Closes the face of a robot's knee joint that the shin is screwed to, the outer one on the left leg and the inner one on the right, and hides the screws that a fitter must reach to take the shin off. It should come away by hand.

- Datum: the knee axis, with distances out from the leg's middle.
- Leg covers: leave a round opening of 62.5 mm radius. The cap turns with the shin, past the thigh's part of that opening. Behind the cap's edge, the thigh's cover reaches out to 33 mm.
- Shin link: 64 mm wide, runs down from the axis, with its outer face at 48 mm. Its front edge draws in from about 40 mm below the axis, and is 30 mm from the middle where it passes the cap's edge. Round the axis is a recess 54 mm across, with its floor at 44 mm.
- Screws: six steel M5 cap heads on a 38 mm circle in the recess, 8.5 mm across, with 4 mm hexagon sockets, tops at 49 mm.
- Cables: come out at the axis and go down the link's middle, in a groove 9 mm wide and as deep as the recess.
- Room: nothing may stand out further than 65 mm.
- Loads: its own weight and the jolts of walking.
- 40 a year.

The steel screw heads are already there, so three 5 × 3 mm magnets over every second head hold the cap without any fastener in view. They sit in pockets in 8 mm posts, level with the heads' tops. Each spans its screw's socket and touches only the rim round it, so it pulls far less than on plain steel; even at 1 N each, the three hold 3 N against the cap's weight of about 0.45 N.

Magnets don't stop a cap from sliding. A ring of 47.1 mm bore therefore fits round the heads, which measure 46.5 mm over all. The ring spans 320°: that takes in all six heads, holds the cap to about 0.3 mm every way, and leaves a gap of 16 mm over the 9 mm groove, which lets the cables down the link. A ring of 240° would miss the two lowest heads: the cap could slide 1.45 mm up the shin before the ring met the recess, and with the knee bent the rim would rub on the thigh's cover after 1 mm.

The cap has a radius of 61.5 mm, 1 mm less than the opening, and its rim ends at 34 mm, 1 mm clear of the thigh's cover behind it. It is domed to 61 mm at the crown, with three ring grooves. Its rim is cut out 70 mm wide where the shin link passes, 3 mm clear at the back, 5 mm at the front and 0.6 mm over it. That cut-out also stops the cap from turning on the link.

It is printed in PA12 with a wall of about 2.5 mm, 2 mm at the rim, which keeps it light for the magnets.

CAD program (CadQuery, mm):

```python
"""Shin side knee disc."""

import cadquery as cq

BOND = 0.2  # glue line
FAR = 500  # beyond any link
CAP_HEAD = {2: (3.8, 1.5), 2.5: (4.5, 2), 3: (5.5, 2.5), 4: (7, 3), 5: (8.5, 4), 6: (10, 5)}  # ISO 4762: head, key
MAGNET_D, MAGNET_T = 5, 3
HUB_PCD, HUB_BOLT = 38, 5
LEG_T = 10
KNEE_X = 34
SHIN_LEG_T = 14
KNEE_HALF = 32


def domed(radius, crown, drop, grooves_at, underside):
    """A round cap: its face falls by drop from the crown, with ring grooves; underside runs from the rim inward."""
    height = lambda r: crown - drop * (r / radius) ** 3
    stops = [0, *grooves_at, radius]
    profile = cq.Workplane("XZ").moveTo(0, crown)
    for a, b in zip(stops, stops[1:]):
        start, end = a + 0.8 * (a > 0), b - 0.8 * (b < radius)
        radii = [start + (end - start) * k / 3 for k in range(1, 4)]
        profile = profile.spline([(r, height(r)) for r in radii], includeCurrent=True)
        if b < radius:
            profile = (
                profile.lineTo(b - 0.5, height(b) - 0.8)
                .lineTo(b + 0.5, height(b) - 0.8)
                .lineTo(b + 0.8, height(b + 0.8))
            )
    for point in underside:
        profile = profile.lineTo(*point)
    return profile.close().revolve(360, (0, 0, 0), (0, 1, 0))


KNEE_R = 62.5


def magnet_places(pcd, z):
    """Over three of a circle of six screws."""
    return cq.Workplane("XY", origin=(0, 0, z)).polarArray(pcd / 2, 90, 360, 3)


def knee_disc(pcd, z, pilot, foot, hem, link):
    """foot: of the centring ring. hem: of the rim. link: just clear of the link, which passes under the rim at +x."""
    r = KNEE_R - 1
    roof = lambda d: 60 - 10 * (d / 2 / r) ** 3
    cap = domed(r, 61, 10, (21, 36, 47), [(r, hem), (r - 2, hem), (r - 2, 49.4), (53, 52.1), (46, 54.3), (34, 56.8), (20, 58.2), (0, 58.5)])
    ring = (
        cq.Workplane("XZ")
        .moveTo(pilot / 2, foot)
        .lineTo(pilot / 2 + 2, foot)
        .lineTo(pilot / 2 + 2, roof(pilot + 4))
        .lineTo(pilot / 2, roof(pilot + 4))
        .close()
        .revolve(320, (0, 0, 0), (0, 1, 0))
        .rotate((0, 0, 0), (0, 0, 1), 20)
    )  # the cables pass its gap, between the two lowest heads
    posts = magnet_places(pcd, z + 0.4).circle(8 / 2).extrude(roof(pcd + 8) - z - 0.4)
    pockets = magnet_places(pcd, z).circle((MAGNET_D + BOND) / 2).extrude(MAGNET_T + BOND / 2)
    passage = (
        cq.Workplane("XY")
        .box(FAR - 44, 2 * (KNEE_HALF + 3), link, centered=(False, True, False))
        .translate((44, 0, 0))
    )
    return cap.union(ring).union(posts).cut(passage).cut(pockets)


result = knee_disc(
    pcd=HUB_PCD,
    z=KNEE_X + LEG_T + HUB_BOLT,
    pilot=HUB_PCD + CAP_HEAD[HUB_BOLT][0] + 0.6,
    foot=KNEE_X + LEG_T + 0.6,
    hem=KNEE_X,
    link=KNEE_X + SHIN_LEG_T + 0.6,
)
```
